A 900 kg palletizing robot needs a fixed pedestal between its deck and its waist reducer, 300 a year, to take 10 kN m of overturning and 27 kN from a stop pin that hangs from the turntable at radius 250, down to height 198. With the waist axis as centre and the deck as height 0, it stands on eight M20 bolts at (±222, ±168) and (±168, ±222) and two 12 mm pins at ±(205, 205), and at height 190 it carries the reducer's output, 300 across, with a 130 pilot, twelve M16 threads on a 250 circle and an 8 mm grease outlet at (70, 121). The reducer's turning case is 350 across, widening to 430 at height 243, under a skirt 504 across; twelve lines rise on the axis through a 78 mm way from a connector plate of 276 × 170, 380 behind the axis and centred at height 100, whose terminals must stay dry. X points ahead, and the stop pin swings 165 degrees each way from -Y.

Ten kN m on a drum 430 across with a 14 mm wall gives only about 5 MPa, so stiffness and pouring set the walls. I cast it in ductile iron in sand. One core forms both the hollow and the connector box, where a weldment would need drum, box and stop jigged together 300 times a year.

A 24 mm web carries the reducer, screwed up from below. The rim ends at 240, 3 mm under the turning case. The foot is 500 square, and its bolts lie 278 from the axis, outside the skirt's 252, so a straight driver reaches each once the turntable is swung clear of it.

The drum's wall closes the connector box off from the hollow. The box opens only at its window, which has a gasket groove, and at a 78 mm port for a sealed cable plug. The connector plate's M6 holes go 15.5 mm deep with their points, and the front wall is 14 mm: alone, it would let the lower middle hole break into the box outside the gasket and leave the upper middle one a skin of 0.7 mm. So the core leaves a pad 6 mm thick and 20 mm wide inside the wall behind each of these two holes, which keeps 4.5 mm of iron beyond their points. The stop lug is 56 wide at its foot and rises to 238, so it overlaps the pin by 40 mm, and it is joined to the drum over its full height.

CAD program (FreeCAD, mm):

```python
"""Base."""

import math
import FreeCAD as App
import Part
from FreeCAD import Vector

DRAFT, STOCK, LEAD_IN, PAD_CORNER = 1.5, 3, 0.5, 8
CAST_BEVEL = 1.5
PITCH = {3: 0.5, 4: 0.7, 5: 0.8, 6: 1, 8: 1.25, 10: 1.5, 12: 1.75, 16: 2, 20: 2.5, 24: 3}
TAP_DRILL = {3: 2.5, 4: 3.3, 5: 4.2, 6: 5, 8: 6.8, 10: 8.5, 12: 10.2, 16: 14, 20: 17.5, 24: 21}
CLEAR = {3: 3.4, 4: 4.5, 5: 5.5, 6: 6.6, 8: 9, 10: 11, 12: 13.5, 16: 17.5, 20: 22, 24: 25}
TOOLING = 6.6  # holes that hold a casting down on the machine
MASTER_PIN = 10  # an axis is zeroed by a pin through a reamed hole in each of its two links
GREASE_WAY, GREASE_PLUG = 8, 10  # grease goes in at a reducer's motor side, and out through its carrier and a plugged gallery in the link


def polar(radius, angle):
    return radius * math.cos(math.radians(angle)), radius * math.sin(math.radians(angle))


def circle(diameter, count, start=0):
    return [polar(diameter / 2, start + 360 * k / count) for k in range(count)]


def corners(long, wide):
    return [(sx * long / 2, sy * wide / 2) for sx, sy in ((1, 1), (-1, 1), (-1, -1), (1, -1))]


WAIST_SEAT = 190
WAIST_CARRIER = 300
WAIST_PILOT = 130
WAIST_OUT_HOLES = circle(250, 12, 15)
SLEEVE_BORE = 78
WAIST_DRAIN = (140, 60)
BASE_D, BASE_WALL, BASE_TOP, BASE_FOOT, FOOT_THICK, FOOT_CORNER, BASE_WEB = 430, 14, 240, 500, 30, 45, 24
BASE_BOLTS = corners(444, 336) + corners(336, 444)  # outside the turntable's skirt
BASE_DOWELS, BASE_TOOLING = [(205, 205), (-205, -205)], circle(356, 4, 45)
BOX_FACE, BOX_WIDE, BOX_TOP, BOX_MIDDLE, BOX_WINDOW = -380, 280, 190, 100, (226, 120)  # the sealed connector box
BOX_SCREWS = corners(252, 146) + [(0, 73), (0, -73)]
BOX_PAD = (20, 6)  # inside the front wall, behind each middle screw: width, thickness
BOX_PORT, PORT_BOSS, BASE_EARTH = (-226, 76), 104, (38, 38)  # the harness port in its back wall: face, height; its boss; the earth screw there
WAIST_LUG = (205, 274, 56, 238)  # stop on the base: from and to radius, width at its foot, top
WAIST_MASTER = (232, 150)  # radius, and angle on the turntable; its mate is in the base's lug
GASKET = (236, 130, 19)
GASKET_GROOVE = (4.76, 2)
OVER = 0.5  # how far a cutter stands out of its face


def side(x, y, z, out=1):
    """The placement of a face that looks up along Z, or down if out is -1."""
    return App.Placement(Vector(x, y, z), App.Rotation(Vector(1, 0, 0), 0 if out > 0 else 180))


def rim(radius, angle, z):
    """The plane that touches a cylinder about Z."""
    return App.Placement(Vector(*polar(radius, angle), z), App.Rotation(Vector(0, 0, 1), Vector(*polar(1, angle), 0)))


def placed(room, face, points=((0, 0),)):
    """Copies of a solid at points on a face."""
    return [room.transformed((face * App.Placement(Vector(x, y, 0), App.Rotation())).toMatrix()) for x, y in points]


def shape(*outline):
    """A closed wire from (x, y) corners; a third number rounds that corner."""
    points = [Vector(p[0], p[1], 0) for p in outline]
    bends = []
    for i, point in enumerate(points):
        if len(outline[i]) < 3:
            bends.append((point, None, point))
            continue
        radius = outline[i][2]
        back = (points[i - 1] - point).normalize()
        ahead = (points[(i + 1) % len(points)] - point).normalize()
        half = back.getAngle(ahead) / 2
        reach = radius / math.tan(half)
        middle = point + (back + ahead).normalize() * (radius / math.sin(half) - radius)
        bends.append((point + back * reach, middle, point + ahead * reach))
    edges = []
    for i, (start, middle, end) in enumerate(bends):
        if middle is not None:
            edges.append(Part.Arc(start, middle, end).toShape())
        edges.append(Part.LineSegment(end, bends[(i + 1) % len(bends)][0]).toShape())
    return Part.Wire(edges)


def turned(*outline):
    """A solid of revolution about Z from (radius, z) corners; a third number rounds that corner."""
    wire = shape(*outline)
    wire.rotate(Vector(0, 0, 0), Vector(1, 0, 0), 90)
    return Part.Face(wire).revolve(Vector(0, 0, 0), Vector(0, 0, 1), 360)


def oblong(long, wide, corner):
    return [(x, y, corner) for x, y in corners(long, wide)]


def slab(outline, z0, z1, draft=DRAFT):
    """A rectangle, given by its corners, drawn out from z0 to z1 and drafted inwards on the way."""
    lower = shape(*outline)
    lower.translate(Vector(0, 0, z0))
    if not draft:
        return Part.Face(lower).extrude(Vector(0, 0, z1 - z0))
    inset = (z1 - z0) * math.tan(math.radians(draft))
    mid_x = sum(p[0] for p in outline) / 4
    mid_y = sum(p[1] for p in outline) / 4
    upper = shape(*[(x - math.copysign(inset, x - mid_x), y - math.copysign(inset, y - mid_y), *[r - inset for r in radius])
                    for x, y, *radius in outline])
    upper.translate(Vector(0, 0, z1))
    return Part.makeLoft([lower, upper], True, True)


def edges_at(body, z):
    return [e for e in body.Edges if abs(e.CenterOfMass.z - z) < 0.01]


def bevel_top(body, top, size=CAST_BEVEL):
    return body.makeChamfer(size, edges_at(body, top))


def point_length(d):
    return d / 2 / math.tan(math.radians(59))


def faced(face, d, high=8, points=((0, 0),)):
    """A round face, cleared of what stands up to high above it."""
    return placed(Part.makeCylinder(d / 2, high), face, points)


def planed(face, size, high=8):
    """A pad, planed all over."""
    return placed(slab(oblong(*size, PAD_CORNER), 0, high, draft=0), face)


def bored(face, d, depth):
    return placed(Part.makeCylinder(d / 2, depth + OVER, Vector(0, 0, -depth)), face)


def seat(face, d, depth):
    """A finished bore, IT7, with a lead-in."""
    r = d / 2
    return placed(turned((0, 0), (r + LEAD_IN, 0), (r, -LEAD_IN), (r, -depth), (0, -depth)), face)


def grooved(face, run, size):
    """A slot round a rounded rectangle (long, wide, corner); size is (width, depth)."""
    long, wide, corner = run
    width, depth = size
    outer = slab(oblong(long + width, wide + width, corner + width / 2), -depth, 0, draft=0)
    inner = slab(oblong(long - width, wide - width, corner - width / 2), -depth, 0, draft=0)
    return placed(outer.cut(inner), face)


def drilled(face, points, d, depth):
    r = d / 2
    return placed(turned((0, OVER), (r, OVER), (r, -depth), (0, -depth - point_length(d))), face, points)


def stepped(d, depth, core, floor):
    """A hole over the deeper drilled hole that it is made from."""
    return turned((0, OVER), (d / 2, OVER), (d / 2, -depth), (core / 2, -depth), (core / 2, -floor), (0, -floor - point_length(core)))


def reamed(face, points, d, depth):
    return placed(stepped(d, depth, d - 0.2, depth + 0.3), face, points)


def tapped(face, points, d, depth):
    return placed(stepped(d, depth, TAP_DRILL[d], depth + 3 * PITCH[d]), face, points)


def drain_cuts(face, point, down, mouth):
    """The way from a reducer's output face to a gallery, whose mouth takes a plug."""
    long = (face.multVec(Vector(*point, -down)) - mouth.Base).Length + 1
    return [drilled(face, [point], GREASE_WAY, down),
            drilled(mouth, [(0, 0)], TAP_DRILL[GREASE_PLUG], long),
            bored(mouth, GREASE_PLUG, 14)]


def base_form():
    foot = slab(oblong(BASE_FOOT, BASE_FOOT, FOOT_CORNER), -STOCK, FOOT_THICK)
    foot = foot.makeFillet(4, edges_at(foot, FOOT_THICK))
    barrel = turned((0, 0), (BASE_D / 2 + 12, 0), (BASE_D / 2 + 12, FOOT_THICK - 2), (BASE_D / 2 + 5, FOOT_THICK + 10, 10), (BASE_D / 2, BASE_TOP - CAST_BEVEL),
                    (BASE_D / 2 - STOCK - CAST_BEVEL, BASE_TOP + STOCK), (0, BASE_TOP + STOCK))
    box = [(BOX_FACE - 5.5, -BOX_WIDE / 2, 10), (-150, -BOX_WIDE / 2), (-150, BOX_WIDE / 2), (BOX_FACE - 5.5, BOX_WIDE / 2, 10)]
    box = bevel_top(slab(box, -STOCK, BOX_TOP, draft=1.1), BOX_TOP, STOCK)
    inner, outer, wide, top = WAIST_LUG
    lug = [(-wide / 2, inner), (-wide / 2, outer, 9), (wide / 2, outer, 9), (wide / 2, inner)]
    lug = bevel_top(slab(lug, -STOCK, top), top)
    form = foot
    for body in (barrel, box, lug):
        form = form.fuse(body).removeSplitter()
    return form


def base_rooms():
    """The hollow under the seat, the well over it, and the connector box."""
    inside, under = BASE_D / 2 - BASE_WALL, WAIST_SEAT - BASE_WEB
    hollow = turned((0, -STOCK - 1), (inside + 5, -STOCK - 1), (inside, under - STOCK, 12), (0, under - STOCK))
    well = turned((0, WAIST_SEAT + STOCK), (WAIST_CARRIER / 2 + 2, WAIST_SEAT + STOCK), (WAIST_CARRIER / 2 + 8, WAIST_SEAT - 4, 3),
                  (inside - 2, WAIST_SEAT - 4, 10), (inside, BASE_TOP + 10), (0, BASE_TOP + 10))
    wide, high = BOX_WIDE - 2 * BASE_WALL - 6, BOX_TOP - 2 * BASE_WALL
    pocket = Part.makeBox(-BOX_FACE - 100, wide, high, Vector(BOX_FACE + BASE_WALL, -wide / 2, BOX_MIDDLE - 6 - high / 2))
    pocket = pocket.makeFillet(8, pocket.Edges)
    pocket = pocket.cut(Part.makeCylinder(BASE_D / 2 + 3, BOX_TOP))
    pocket = pocket.cut(placed(slab(oblong(PORT_BOSS, PORT_BOSS, 8), -40, 0, draft=0), PORT_FACE))
    # One strip up the front wall; the window parts it into the two pads
    pocket = pocket.cut(placed(slab(oblong(BOX_PAD[0], BOX_TOP, 4), -BASE_WALL - BOX_PAD[1], 0, draft=0), BOX_PLANE))
    window = placed(slab(oblong(*BOX_WINDOW, 14), -2 * BASE_WALL, 20, draft=0), BOX_PLANE)
    port = placed(Part.makeCylinder(SLEEVE_BORE / 2, 80, Vector(0, 0, -40)), PORT_FACE)
    pocket = pocket.fuse(window + port).removeSplitter()
    return hollow, well, pocket


BOX_PLANE, PORT_FACE = [App.Placement(Vector(x, 0, z), App.Rotation(Vector(0, -1, 0), Vector(0, 0, 1), Vector(-1, 0, 0), "ZXY"))
                        for x, z in ((BOX_FACE, BOX_MIDDLE), BOX_PORT)]
BASE_DRAIN = rim(BASE_D / 2 + 1.5, WAIST_DRAIN[1], WAIST_SEAT - 15)
BASE_CUTS = [
    # foot
    planed(side(-68, 12, 0, -1), (650, 536)),
    # screw heads
    faced(side(0, 0, WAIST_SEAT - BASE_WEB, -1), 28, points=WAIST_OUT_HOLES),
    # rim
    faced(side(0, 0, BASE_TOP), BASE_D + 10),
    # reducer seat
    faced(side(0, 0, WAIST_SEAT), WAIST_CARRIER + 20),
    # reducer pilot
    seat(side(0, 0, WAIST_SEAT), WAIST_PILOT, 6),
    # cable way
    bored(side(0, 0, WAIST_SEAT - 6), SLEEVE_BORE, BASE_WEB),
    # reducer screws
    drilled(side(0, 0, WAIST_SEAT), WAIST_OUT_HOLES, CLEAR[16], BASE_WEB + 4),
    # bolt seats
    faced(side(0, 0, FOOT_THICK - 2), 40, points=BASE_BOLTS),
    # floor bolts
    drilled(side(0, 0, 0, -1), BASE_BOLTS, CLEAR[20], FOOT_THICK),
    # dowels
    reamed(side(0, 0, 0, -1), [(x, -y) for x, y in BASE_DOWELS], 12, 16),
    # zeroing hole
    reamed(side(0, WAIST_MASTER[0], WAIST_LUG[3]), [(0, 0)], MASTER_PIN, 16),
    # connector face
    planed(BOX_PLANE, (BOX_WIDE + 10, 220), 12),
    # connector plate screws
    tapped(BOX_PLANE, BOX_SCREWS, 6, 11),
    # gasket groove
    grooved(BOX_PLANE, GASKET, GASKET_GROOVE),
    # earth screw
    tapped(PORT_FACE, [BASE_EARTH], 6, 14),
    # drain, its gallery and its plug
    *drain_cuts(side(0, 0, WAIST_SEAT), polar(*WAIST_DRAIN), 15, BASE_DRAIN),
    # tooling holes
    drilled(side(0, 0, WAIST_SEAT - 4), BASE_TOOLING, TOOLING, BASE_WEB + 2),
]

base = base_form()
for room in base_rooms():
    base = base.cut(room)
for rooms in BASE_CUTS:
    base = base.cut(rooms)

result = base.removeSplitter()
Part.show(result)
```
